The front of our tracked robot's hull needs a top cover that also ties its two side walls together. The walls' inner faces are 141 mm apart. Take x forward and z up from the floor. The cover's top face is level with the walls' upper edge at z = 91.5, which runs from x = 32 to 90.5. On each side, M3 screws come through the wall from outside at x = 40 and 66, z = 81.9; the fitter's hands are busy with the parts and the screwdriver, so neither is free to hold a nut inside. Behind x = 48 the finished hull is open underneath; ahead of that, a floor plate lies 42 mm below the cover's underside.

When the robot lands on one wheel, the walls push or pull the cover sideways with up to 31 N. Students will want to fix small sensors on top with M3 screws, at any width. It's used indoors, with plenty of knocks. We build 2,000 robots a year, one cover each.

A flat top with a flange folded down at each side does both jobs in one piece. I use 1.52 mm stainless 304, laser-cut, folded and powder-coated, so that scratches don't rust.

The flanges are 15 mm deep and stand 141 mm apart over their outer faces. Each has two 4.25 mm holes, +0.08/-0, 9.6 mm below the top face, for pressed-in M3 nuts, so the screws need no spanner. The nut's shank measures up to 4.22 mm, so a 4.2 mm hole would be up to 0.02 mm too small. The holes are masked during powder-coating, because the coat would narrow them again. A 31 N pull bends the 53 mm long fold with 31 x 9.6 = 298 N mm, about 15 MPa.

The top runs from x = 27 to 93, past the flanges at both ends, and narrows there. Three rows of 3.4 mm slots run across it, so an M3 sensor bracket can slide sideways. Its nuts are held from below, through the hull's open underside; for the two front rows, at x = 76 and 89, the fingers reach up to 41 mm forward over the floor plate. The flanges' front corners are cut off at a slant.

CAD program (build123d, mm):

```python
"""Hood plate, drawn upside down: its top face lies on z = 0 and the flanges rise from there. x is the robot's."""

from itertools import pairwise
from build123d import *

CUT, COMMON = Mode.SUBTRACT, Mode.INTERSECT
M3_CLEAR = 3.4
SHEET_T, BEND_R = 1.52, 2
FOLD = SHEET_T + BEND_R
HULL_Y = 72  # outer face of a side plate
INNER_Y = HULL_Y - SHEET_T
BASE_Y = INNER_Y - FOLD  # where the bends of the cross plates begin
CLINCH_HOLE = 4.25  # +0.08/-0, free of powder: the nut's shank measures up to 4.22
SCREW_DEPTH = 9.6  # of the side screws under a cross plate's outer face
HOOD_X, HOOD_BEND_X, HOOD_CORNER_Y = (27, 93), (33, 86), 61
HOOD_FLANGE = [(33, 15, 2), (76, 15, 2), (86, 8, 2)]
HOOD_HOLES = [(40, SCREW_DEPTH), (66, SCREW_DEPTH)]
HOOD_SLOTS = [((44, 9), (44, 57)), ((76, 9), (76, 57)), ((89, 31), (89, 59)), ((89, 0), (89, 19))]


def profile(corners, on=Plane.XY):
    """A polygon; a corner's third number is its radius."""
    points = [c[:2] for c in corners]
    if sum(a[0] * b[1] - a[1] * b[0] for a, b in pairwise(points + points[:1])) < 0:
        points.reverse()
    with BuildSketch(on) as sketch:
        Polygon(*points, align=None)
        for x, y, *radius in corners:
            if radius and radius[0]:
                fillet(sketch.vertices().sort_by_distance((x, y, 0))[0], radius[0])
    return sketch.sketch


def holes(d, spots):
    with Locations(*spots):
        Circle(d / 2, mode=CUT)


def slots(ends, width=M3_CLEAR):
    for a, b in ends:
        SlotCenterPoint(((a[0] + b[0]) / 2, (a[1] + b[1]) / 2), b, width, mode=CUT)


def both_sides(ends):
    """Slots of the left half with their mirror images; one that starts on the middle runs across it."""
    flip = lambda p: (p[0], -p[1])
    return [pair for a, b in ends for pair in ([(a, b)] if a[1] == b[1] == 0 else [(flip(b), b)] if a[1] == 0 else [(a, b), (flip(a), flip(b))])]


def mirrored(half):
    return [*half, *((x, -y, *rest) for x, y, *rest in reversed(half))]


def flange(x0, x1, y, corners, spots):
    """The bend and flange that rise from a plate's edge at y, toward +y; corners and the clinch nuts' spots are (x, height over the plate's outer face)."""
    with BuildPart() as fold:
        with BuildSketch(Plane.YZ.offset(x0)):
            with Locations((y, FOLD)):
                Circle(FOLD)
                Circle(BEND_R, mode=CUT)
                Rectangle(FOLD, FOLD, align=(Align.MIN, Align.MAX), mode=COMMON)
        extrude(amount=x1 - x0)
        with BuildSketch(Plane.XZ.offset(-y - FOLD)):
            add(profile([(x0, FOLD), *corners, (x1, FOLD)]))
            holes(CLINCH_HOLE, spots)
        extrude(amount=SHEET_T)
    return fold.part


def cross_plate(face, bend_x, corners, spots):
    """A plate between the sides, with a flange at each of them."""
    side = flange(*bend_x, BASE_Y, corners, spots)
    with BuildPart() as plate:
        extrude(face, SHEET_T)
        add(side)
        mirror(side, Plane.XZ)
    return plate.part


with BuildSketch() as face:
    add(profile(mirrored([(HOOD_X[0], HOOD_CORNER_Y, 2), (HOOD_BEND_X[0], BASE_Y), (HOOD_BEND_X[1], BASE_Y), (HOOD_X[1], HOOD_CORNER_Y, 2)])))
    slots(both_sides(HOOD_SLOTS))

result = cross_plate(face.sketch, HOOD_BEND_X, HOOD_FLANGE, HOOD_HOLES)
```
